A fuse switch for 690 V has its load terminals at the bottom, where M8 lugs on cables of up to 95 mm² must be covered, yet stay within reach for service. Positions run from the middle pole (x), the fuses' middle (y, up) and the busbar faces (z, forward). The frame is 106 mm wide, its sides end at y = -80 and its front is at z = 70. Its floor, with its face at z = 28, runs on to y = -92.9. Walls between the poles, at x = ±16.5 and up to 2.6 mm thick, run on to y = -89.6; they rise to z = 68.2, and above y = -50 they pass the front. The terminals' M8 bolts stand at y = -60. Each side wall, inner face near x = ±51, has a slot 2 mm high at z = 55.3 that spans y = -32 to -17. A key shaft, 8.1 mm wide at its front, stands at x = 16.5, y = -60. Fuse blades 6 mm thick pass at x = -33, 0 and 33. Cover arms swing outside x = ±47.7 and pass the front from y = -80 to -42; behind it, up to z = 64, their ends reach y = -92. A marker of 35 x 13.4 x 0.5 mm is to be held on the front, and a board panel rests at z = 70. 60,000 a year are wanted.

Service access asks for a guard that snaps on and off, so glass-filled PA6 suits it, and its shape allows a straight-pull injection mould.

A box reaches down to y = -95 over the lugs' palms. Its end wall has a break-out about 20 mm wide for each cable, thinned to about 1 mm between two slits that also vent the box. The box doesn't cover the largest lugs whole: it ends 35 mm below the bolts, and a compression lug for 95 mm² reaches over 40 mm, so at least 5 mm of live barrel stand out. Each such barrel therefore gets a heat-shrink sleeve that runs from inside the box onto the cable's insulation, and the mounting instructions call for it. The plate over the contacts is 1.8 mm thick with 7.4 mm blade slots, and stays within x = ±47.3 where the arms swing.

Two short legs carry barbs that enter the frame's slots by about 0.6 mm. The barbs slope on both faces, so a firm pull cams them out before they shear. They hold only the guard's upper end, though: they lie 2.5 mm from the edge on which the plate tilts, and the lower end lies 67 mm from it, so a pull there would work on them 26-fold and even a light one would free the guard.

Two rigid nibs therefore hold the lower end. Each side of the frame has a notch 3.2 mm high in its lower end, at z = 66, and a nib on the box's side reaches 0.8 mm behind the notch's front edge. The nibs lie 51 mm from the edge on which the plate tilts, so a pull at the lower end works on them only 67 / 51 = 1.3-fold. A nib is 1.3 mm wide and 2.6 mm thick, and 50 N at a lever of 1.3 mm bend it with 50 x 1.3 / (1.3 x 2.6² / 6) = 44 N/mm², which glass-filled PA6 bears. The two thus hold at least 100 / 1.3 = 77 N at the lower end.

The guard goes on about 1 mm low and is slid up until the barbs snap into their slots, whose lower ends then keep it from sliding back. The hole for the key shaft is 0.9 mm longer than wide to allow this. To take the guard off, one frees its upper end, slides it down and draws it forward, and only when the terminals are dead.

A raised apron at z = 70.8 stops 3.8 mm short of the lower end, which leaves a ledge at z = 70 for the panel. The marker lies in a pocket under two lips, each moulded through a window behind it, and a notch lets a fingernail lift it.

The model, in FreeCAD:

```python
"""Lower shield."""

from math import radians, tan

import FreeCAD as App
import Part
from FreeCAD import Vector

DRAFT = 0.5
HALF_W, HALF_L = 53, 95
PITCH = 33
POLES = (-PITCH, 0, PITCH)
DIVIDER_X = PITCH / 2
CONTACT_Y = 1.75  # the contacts' middle lies this far above the fuses'
BAR_PITCH = 60
CLAMPS = [(-DIVIDER_X, BAR_PITCH), (-20.5, 0), (DIVIDER_X, -BAR_PITCH)]
SHAFT_D = 8.8
BASE_Y = 80
BASE_BACK = 24
BASE_FRONT = 70
FLOOR_Z = 28
BAY_Y = 29.7
DIVIDER_END = 89.6
GROOVE_Z = 49
GROOVE_PITCH = 4.2
LOWER_SNAP = (30.8, GROOVE_Z + 1.5 * GROOVE_PITCH)
SHIELD_T, PANEL_Z = 1.8, 32  # a front panel rests 32 or 70 off the bars
SHIELD_BACK, SHIELD_X, SHIELD_PARTING = BASE_FRONT - SHIELD_T, 47.3, PANEL_Z - 1
APRON_Z = BASE_FRONT + 0.8
LOWER_EDGE = BAY_Y + 0.3 - CONTACT_Y
ENTRY_W, BLADE_SLOT, SLOT_LEAD, SLOT_END = 22, 7.4, 1.2, 43
MARKER_AT, MARKER_L, MARKER_W, MARKER_T, MARKER_Z = (-29, -78), 35, 13.4, 0.5, 69.4
LIP_Z = MARKER_Z + MARKER_T + 0.1
MARKER_LIPS = [(MARKER_AT[0] - 10, MARKER_AT[0] + 10, *sorted(MARKER_AT[1] + s * (MARKER_W / 2 + v) for v in (-0.5, 0.2))) for s in (-1, 1)]
FOOT_Y = -57
NOTCH_Z = 66  # a notch, 3.2 high, in the end of each side of the frame
NIB_Y, NIB_T, SLIDE = 78.7, 2.6, 0.9  # the guard goes on low and slides up, which hooks its nibs into the notches


def across(points, y, depth):
    """A prism with a profile of (x, z) that extends from y toward -Y."""
    corners = [Vector(x, y, z) for x, z in points]
    return Part.Face(Part.makePolygon(corners + corners[:1])).extrude(Vector(0, -depth, 0))


def block(x0, x1, y0, y1, z0, z1, taper=DRAFT):
    """A rib or pocket that has these sizes at z0 and narrows toward z1."""
    inset = abs(z1 - z0) * tan(radians(taper))
    low, high = (0, inset) if z1 > z0 else (inset, 0)
    # A wedge narrows along Y, so it is made lying down and then stood up
    wedge = Part.makeWedge(
        x0 + low, min(z0, z1), -y1 + low, -y1 + high, x0 + high,
        x1 - low, max(z0, z1), -y0 - low, -y0 - high, x1 - high,
    )
    return wedge.rotated(Vector(0, 0, 0), Vector(1, 0, 0), 90)


def blade_slots(bottom, top):
    """A slot for each blade, with a lead-in at the top"""
    half = [(BLADE_SLOT / 2 - (top - bottom) * tan(radians(DRAFT)), bottom), (BLADE_SLOT / 2, top - SLOT_LEAD), (BLADE_SLOT / 2 + SLOT_LEAD, top)]
    outline = half + [(-x, z) for x, z in reversed(half)]
    return [across([(pole + x, z) for x, z in outline], SLOT_END, SLOT_END) for pole in POLES]


def snap_leg():
    """Holds the lower shield: a screwdriver pushed in beside it from the front wedges it free, and its barb cams out before it shears"""
    y, z = LOWER_SNAP
    leg = across([(SHIELD_X, BASE_FRONT), (SHIELD_X, SHIELD_BACK), (49.4, z - 1.5), (50.8, z - 1.5), (50.8, z + 1.1), (48.8, BASE_FRONT)], y + 2.5, 5)
    barb = across([(50.8, z - 1.4), (51.7, z + 0.2), (51.7, z + 0.55), (50.8, z + 1.1)], y + 0.95, 1.9)
    return leg.fuse(barb)


def shield(edge, leg):
    """A plate over the contacts and a box over the cable lugs, drawn toward +Y; a half turn then brings them to the lower end."""
    shell = block(-HALF_W, HALF_W, BASE_Y, HALF_L, SHIELD_PARTING, BASE_FRONT)
    rim = [e for e in shell.Edges if e.CenterOfMass.z > BASE_FRONT - 0.01 and e.CenterOfMass.y > BASE_Y + 1]
    shell = shell.makeFillet(0.6, rim)
    shell = shell.fuse(block(-HALF_W, HALF_W, BASE_Y, HALF_L, SHIELD_PARTING, BASE_BACK))
    shell = shell.cut(block(1.5 - HALF_W, HALF_W - 1.5, 0, HALF_L - SHIELD_T, BASE_BACK, SHIELD_BACK))
    shell = shell.fuse(block(-SHIELD_X, SHIELD_X, edge, BASE_Y + 1, SHIELD_BACK, BASE_FRONT, 0))
    shell = shell.cut(block(DIVIDER_X - 1.3, DIVIDER_X + 1.3, 0, 50.5, SHIELD_BACK, BASE_FRONT, 0))
    shell = shell.fuse(block(DIVIDER_X - 0.9, DIVIDER_X + 0.9, DIVIDER_END + 0.3, HALF_L - 1, SHIELD_BACK, FLOOR_Z))
    for slot in blade_slots(SHIELD_BACK, BASE_FRONT):
        shell = shell.cut(slot)
    # Screwdriver notch
    shell = shell.fuse(block(DIVIDER_X - 4, DIVIDER_X + 4, HALF_L - 5.2, HALF_L - 1, SHIELD_BACK, 65))
    shell = shell.cut(block(DIVIDER_X - 2.5, DIVIDER_X + 2.5, HALF_L - 3.7, HALF_L + 1, BASE_FRONT, 66.5))
    # Thin break-outs for the cables, between slits that vent the box
    for x in POLES[1:]:
        shell = shell.cut(block(x - ENTRY_W / 2, x + ENTRY_W / 2, BASE_Y, HALF_L - 1.1, BASE_BACK, 54))
        for slit in (x - ENTRY_W / 2, x + ENTRY_W / 2):
            shell = shell.cut(block(slit - 0.8, slit + 0.8, BASE_Y, HALF_L + 1, BASE_BACK, 54))
    # A rigid nib holds the lower end; the side is trimmed behind it, so that the mould's rear half can shape both
    shell = shell.cut(block(HALF_W - 3, HALF_W + 1, BASE_Y - 1, BASE_Y + 0.8, BASE_BACK, NOTCH_Z))
    shell = shell.fuse(block(HALF_W - 1.7, HALF_W - 0.4, NIB_Y, BASE_Y + 1, NOTCH_Z + NIB_T / 2, NOTCH_Z - NIB_T / 2))
    shell = shell.fuse(leg)
    half = shell.common(Part.makeBox(HALF_W + 5, HALF_L + 5, BASE_FRONT + 5))
    return half.fuse(half.mirror(Vector(0, 0, 0), Vector(1, 0, 0))).removeSplitter()


lower = shield(LOWER_EDGE, snap_leg()).rotated(Vector(0, 0, 0), Vector(0, 0, 1), 180)

# Raised apron, notched for the hinge arms
apron = block(-52.5, 52.5, 3.8 - HALF_L, -BASE_Y - 0.4, SHIELD_BACK, APRON_Z, 0)
apron = apron.fuse(block(-SHIELD_X, SHIELD_X, 3.8 - HALF_L, FOOT_Y + 3, SHIELD_BACK, APRON_Z, 0)).removeSplitter()
apron = apron.makeChamfer(0.4, [e for e in apron.Edges if e.CenterOfMass.z > APRON_Z - 0.01])
lower = lower.fuse(apron).removeSplitter()
for x, width, depth in ((10, 0.5, 0.3), (-19, 0.3, 0.15)):  # seams
    lower = lower.cut(block(x, x + width, -HALF_L, 0, APRON_Z, APRON_Z - depth, 0))
x, y = CLAMPS[2]
for up in (0, SLIDE):  # sits on the key's shaft, with room to slide
    lower = lower.cut(Part.makeCylinder((SHAFT_D - 0.4) / 2, APRON_Z - SHIELD_BACK, Vector(x, y + up, SHIELD_BACK)))

# Pocket for the marker: two lips, each over a window, and a nail notch
x, y = MARKER_AT
lower = lower.cut(block(x - MARKER_L / 2 - 0.3, x + MARKER_L / 2 + 0.3, y - MARKER_W / 2 - 0.2, y + MARKER_W / 2 + 0.2, APRON_Z, MARKER_Z, 0))
lower = lower.cut(block(x, x + MARKER_L / 2 + 1.6, y - 1, y + 1, APRON_Z, MARKER_Z, 0))
for lip in MARKER_LIPS:
    lower = lower.cut(block(*lip, SHIELD_BACK, APRON_Z, 0))
    lower = lower.fuse(block(*lip, LIP_Z, APRON_Z, 0))

result = lower.removeSplitter()
Part.show(result)
```
